This shaft carries the driven wheel of a pipe-turning machine, and the gear that turns it. Positions run from the wheel's mid-plane.

- Wheel: hub 80 mm wide, bore 40 H7, key 12 x 8 x 63 mm. It must not work loose when the drive reverses.
- Gear: bore 45 mm, 60 to 126 mm behind; key 14 x 9 x 63 mm, centred 93 mm behind; hub keyway 3.8 mm deep.
- Bearing rings, 25 mm bore, locked by grub screws: 52.7 to 86.8 mm in front, 139.7 to 173.8 mm behind. The front one locates the shaft.
- A cap closes the rear bearing 175 mm behind.
- Wheel and gear are already in the carrier when the shaft, keys fitted, is pushed in from behind through a 56 mm hole.
- Torque 226 N m, at up to 4.3 rpm.
- Front bearing load: an estimated 7.9 kN, 67 mm in front.
- 300 a year.

The shaft goes in from behind through gear and wheel, so its diameters step down toward the front: 45 mm for the gear, 40 for the wheel, 30, then 25 for the bearing. Both keyways are in line. The wheel's key stands 23 mm from the axis and the gear's bore is only 22.5 mm in radius, so that key has to pass along the gear's keyway.

The wheel's seat is 40.03 mm, a press fit that backs up the key when the drive reverses. The hub stops against the 45 mm shoulder.

At the front, the 30 mm neck ends in a shoulder for the bearing ring. The rear shoulder stops 1 mm short of its ring, so the two bearings can't fight over the shaft's position.

The neck beside the wheel bends with 7,900 N x 28 mm / 2,651 mm³ = 83 MPa, reversing every turn, before the notch of its 1 mm root radius. That calls for heat-treated 42CrMo4. It is turned, milled for the keys, and ground between centres so that all seats run true.

The model, in build123d:

```python
"""Drive shaft. From the wheel's middle; +z is the front."""

import math
from build123d import *

THICK_PLATE = 10
EDGE, LEAD_IN, CENTRE_DEPTH = 0.5, 1, 4  # chamfers and 60 degree centre holes of turned pieces
CARRIER_SIDE = 51
HUB_W = 80
CASE_Y = 128
INSERT_Z = 16
INSERT_L = 34.1
INSERT_SHORT = 14.3
INSERT_END = INSERT_Z - INSERT_SHORT
UNIT_H = INSERT_END + INSERT_L
INNER_SHOULDER = 30
JOURNAL_D = 25
WHEEL_SEAT = 40
GEAR_SEAT = 45
SHAFT_FILLET = 1
GEAR_Y = 126
GEAR_L = 66
GEAR_KEY_Y = GEAR_Y - GEAR_L / 2
WHEEL_KEY_L, GEAR_KEY_L = 63, 63
KEY_EDGE = 0.4
KEYS = {11: (4, 4, 2.5, 1.8), 25: (8, 7, 4, 3.3), 40: (12, 8, 5, 3.3), 45: (14, 9, 5.5, 3.8)}  # DIN 6885: width, height, depth in shaft and hub
REDUCER_FACE = CASE_Y + THICK_PLATE
FOOTED = (Align.CENTER, Align.CENTER, Align.MIN)


def rod(d, z0, z1, mode=Mode.ADD):
    """A round length on the z axis of the part in hand."""
    add(Solid.make_cylinder(d / 2, z1 - z0, Plane.XY.offset(z0)), mode=mode)


REAR_SHOULDER = 1 - REDUCER_FACE - INSERT_END  # the front bearing locates the shaft, and the rear one stands 1 off its shoulder
SHAFT_DIAMETERS = [JOURNAL_D - 0.01, INNER_SHOULDER, GEAR_SEAT - 0.02, WHEEL_SEAT + 0.03, INNER_SHOULDER, JOURNAL_D - 0.01]  # h7 journals; the wheel is pressed on
SHAFT_LEVELS = [-REDUCER_FACE - UNIT_H, REAR_SHOULDER, THICK_PLATE / 2 - REDUCER_FACE, -HUB_W / 2, HUB_W / 2 - 1, CARRIER_SIDE + INSERT_END, CARRIER_SIDE + UNIT_H]
SHAFT_STEPS = list(zip(SHAFT_DIAMETERS, SHAFT_LEVELS, SHAFT_LEVELS[1:]))


def key(d, length):
    """The key as it lies at +y in a shaft along z."""
    width, height, depth, _ = KEYS[d]
    with BuildPart() as part:
        with BuildSketch(Plane.ZX.offset(d / 2 - depth)):
            SlotOverall(length, width)
        extrude(amount=height)
        chamfer(part.edges().group_by(Axis.Y)[-1], KEY_EDGE)
    return part.part


with BuildPart() as shaft:
    for step in SHAFT_STEPS:
        rod(*step)
    (rear,), *shoulders, (front,) = [level.sort_by(SortBy.RADIUS) for level in shaft.edges().filter_by(GeomType.CIRCLE).group_by(Axis.Z)]
    chamfer([rear, front], LEAD_IN)
    chamfer([rim for _, rim in shoulders], EDGE)
    fillet([root for root, _ in shoulders], SHAFT_FILLET)
    with Locations(Pos(rear.arc_center), Pos(front.arc_center) * Rot(180, 0, 0)):  # centres for grinding
        Cone(CENTRE_DEPTH * math.tan(math.pi / 6), 0, CENTRE_DEPTH, align=FOOTED, mode=Mode.SUBTRACT)
    add(key(WHEEL_SEAT, WHEEL_KEY_L), mode=Mode.SUBTRACT)
    with Locations((0, 0, -GEAR_KEY_Y)):
        add(key(GEAR_SEAT, GEAR_KEY_L), mode=Mode.SUBTRACT)

result = shaft.part
```
